This M5 screw works a wire clamp: its tip stands on a steel foot while a steel box, threaded over 3.15 mm, climbs it from the foot to 6.5 mm in front. The housing has a seat with a 5.5 mm hole 15.7 mm in front of the foot, which the head must not press on, and the plastic cover surrounds the head with an 8.4 mm bore that ends, 21.5 mm in front of the foot, in a 7 mm driver hole. Fitters tighten it to 3 N m with a cross or a flat blade; fully undone, it must turn free without pushing the cover off, yet keep the box from dropping out and find its thread again, and 1.2 million are made a year.

The screw is cold headed from 23MnB4, thread rolled, hardened and zinc plated. At 3 N m it carries about 4.1 kN (3 / (0.146 x 0.005)), or 289 MPa on the thread's 14.2 mm² and 358 MPa on the 11.5 mm² of its 3.83 mm tip.

Its length of 16 mm keeps the head 0.3 mm off the housing's seat, so all the force goes through the tip. The head is 8 mm across, too large for the driver hole, and has a cross recess and a 1.2 mm slot.

The last 1 mm is a plain dog. With the box right back, the thread lets go after a rise of 3.15 - 1 = 2.15 mm. The 3.5 mm head leaves 2 mm above its crown, and its rounded shoulder lets it rise about 2.4 before it meets the hole's edge. So the screw spins free first. The dog is then still about 0.75 mm deep in the box's hole, which holds the box and guides the screw back in.

CAD program (CadQuery, mm):

```python
"""Main screw. The origin is under the head and z points forward; tightened, the tip stands on the foot at z = -16."""

import cadquery as cq

MAIN_SCREW = dict(d=5, pitch=0.8, length=16, blank=4.5, neck=0.8, neck_d=4.4, dog=1, head=8, height=3.5, cross=5, deep=2.4, slot=1.2)


def recess(cross):
    """The outline of a cross recess with a tick between each two wings."""
    eighth = [(0.5, 0.1), (0.26, 0.12), (0.21, 0.18), (0.35, 0.34)]
    quarter = [(x * cross, y * cross) for x, y in eighth + [(y, x) for x, y in reversed(eighth)]]
    turns = [(1, 0), (0, 1), (-1, 0), (0, -1)]
    return [(round(x * c - y * s, 3), round(x * s + y * c, 3)) for c, s in turns for x, y in quarter]


def head_profile(size):
    """Radius and height of a pan head, from its bearing face to its crown."""
    r, h = size["head"] / 2, size["height"]
    return [(r - 0.2, 0), (r, 0.2), (r, 0.65 * h), (0.92 * r, 0.85 * h), (0.75 * r, 0.96 * h), (0.5 * r, h)]


def screw(size, shank):
    """A pan head with a cross recess and perhaps a slot, on a shank given by radius and z."""
    # the recess has straight walls
    h = size["height"]
    part = (
        cq.Workplane("XZ")
        .polyline([(0, -size["length"]), *shank, *head_profile(size), (0, h)])
        .close()
        .revolve(360, (0, 0, 0), (0, 1, 0))
    )
    cross = cq.Workplane("XY", origin=(0, 0, h)).polyline(recess(size["cross"])).close().extrude(-size["deep"])
    part = part.cut(cross)
    if size["slot"]:
        slot = cq.Workplane("XY", origin=(0, 0, h)).rect(size["head"] + 1, size["slot"]).extrude(-h / 2)
        part = part.cut(slot)
    return part


def tip_profile(size):
    """Radius and height of the blank's end: square, or a plain dog that guides the screw into the box's thread."""
    r, tip, dog = size["blank"] / 2, -size["length"], size["dog"]
    return [(0.85 * r, tip), (0.85 * r, tip + dog - 0.6), (r, tip + dog)] if dog else [(r, tip)]


size = MAIN_SCREW

r, start, neck = size["d"] / 2, size["dog"] - size["length"], -size["neck"]

result = screw(size, [*tip_profile(size), (r, start), (r, neck), (size["neck_d"] / 2, neck), (size["neck_d"] / 2, 0)])
```
